- Holds three Hall latches upright on a circuit board, beside a spinning ring magnet, so that they switch at the right angle. z = 0 is the board's face, and radii run from the shaft's axis.
- Latches: 1.5 mm thick radially, 4.1 mm wide, 3 mm high; centres at radius 19.4 mm, at 60°, 90° and 120°; tops at z = 7. Their legs go down through the board.
- Magnet: 34 mm across, z = 4 to 8. It must never touch.
- Board: 1.6 mm thick, two 1.7 mm holes at radius 22.4 mm, at 48° and 132°.
- Inside: a fixed boss, 33.4 mm across at the board.
- Outside: coil supports at radius 22.1 mm, above z = 5.8. On the board, a screw head 5 mm across and 2.1 mm high, centred at radius 26.5 mm, at 90°.
- Warm, near the windings; must not feed a flame.
- 20,000 a year.

The latches' legs are thin and would let them lean, and each 0.1 mm sideways shifts the switching point by 0.3° of shaft angle. So each latch gets a closed pocket with 0.1 mm of play at its top.

I mould the holder in PBT-GF30 V0, which keeps its size in warmth and damp. The walls are 0.9 mm thick. They leave about 0.6 mm to the magnet on one side and nearly 1 mm to the coil supports on the other. A roof over each pocket stops the latch at its height.

The foot is an arc of 94°, 1.2 mm thick, and spreads to radius 23.7 mm, since it lies below the coil supports. That is 0.3 mm short of the screw head. Two 1.5 mm pegs set its place on the board to within 0.1 mm, or 0.3°, the play in their holes. They don't hold it down, so the foot is glued to the board; loose, it could lift off and touch the magnet. The pegs are 1.8 mm long, so their ends show on the far side. The pockets have 0.5° of draft and open toward the board, so one core with three blades forms them.

CAD program (build123d, mm):

```python
"""Sensor holder. A foot on two pegs, with a closed pocket for each sensor; z = 0 lies on the board."""

import math
from build123d import *

MOULD_DRAFT = 0.5
BOARD_T = 1.6
BOARD_BACK = 42.6
HALL_R, HALL_ANGLES, HALL_BODY, HALL_AT = 19.4, (60, 90, 120), (1.5, 4.1, 3), 34
HOLDER_IN, HOLDER_WALL, HOLDER_PLAY, HOLDER_SPAN, HOLDER_FOOT, HOLDER_OUT = 17.6, 0.9, 0.1, 94, 1.2, 23.7
PEG_D, PEG_L, PEG_R, PEG_ANGLES = 1.5, 1.8, 22.4, (48, 132)


def polar(r, angle, z=0):
    return Vector(r * math.cos(math.radians(angle)), r * math.sin(math.radians(angle)), z)


def lean(height, angle):
    return height * math.tan(math.radians(angle))


PEGS = [polar(PEG_R, a) for a in PEG_ANGLES]


def turned(*points):
    """The solid that an outline of (radius, z) sweeps about z."""
    with BuildPart() as body:
        with BuildSketch(Plane.XZ):
            Polygon(*points, align=None)
        revolve(axis=Axis.Z)
    return body.part


HALL_TOP = BOARD_BACK - HALL_AT
POCKET_DEEP = HALL_TOP - BOARD_T


def sector(inside, outside, span):
    with BuildSketch() as arc:
        Circle(outside)
        Circle(inside, mode=Mode.SUBTRACT)
        Polygon((0, 0), polar(2 * outside, 90 - span / 2), polar(2 * outside, 90 + span / 2), align=None, mode=Mode.INTERSECT)
        fillet(arc.vertices(), HOLDER_WALL / 2)
    return arc.sketch


def pocket_outlines(grow=0):
    """The mouths of the sensors' pockets, or a wall's outline round them."""
    long, wide = (size + 2 * (HOLDER_PLAY + lean(POCKET_DEEP, MOULD_DRAFT) + grow) for size in HALL_BODY[:2])
    with BuildSketch() as outlines:
        with Locations([Pos(polar(HALL_R, angle)) * Rot(0, 0, angle) for angle in HALL_ANGLES]):
            RectangleRounded(long, wide, grow) if grow else Rectangle(long, wide)
    return outlines.sketch


with BuildPart() as holder:
    extrude(sector(HOLDER_IN, HOLDER_OUT, HOLDER_SPAN), amount=HOLDER_FOOT)
    extrude(pocket_outlines(HOLDER_WALL), amount=POCKET_DEEP + HOLDER_WALL, taper=MOULD_DRAFT)
    extrude(pocket_outlines(), amount=POCKET_DEEP, taper=MOULD_DRAFT, mode=Mode.SUBTRACT)
    with Locations(PEGS):
        add(turned((0, 0), (PEG_D / 2, 0), (PEG_D / 2, 0.3 - PEG_L), (PEG_D / 2 - 0.3, -PEG_L), (0, -PEG_L)))

result = holder.part
```
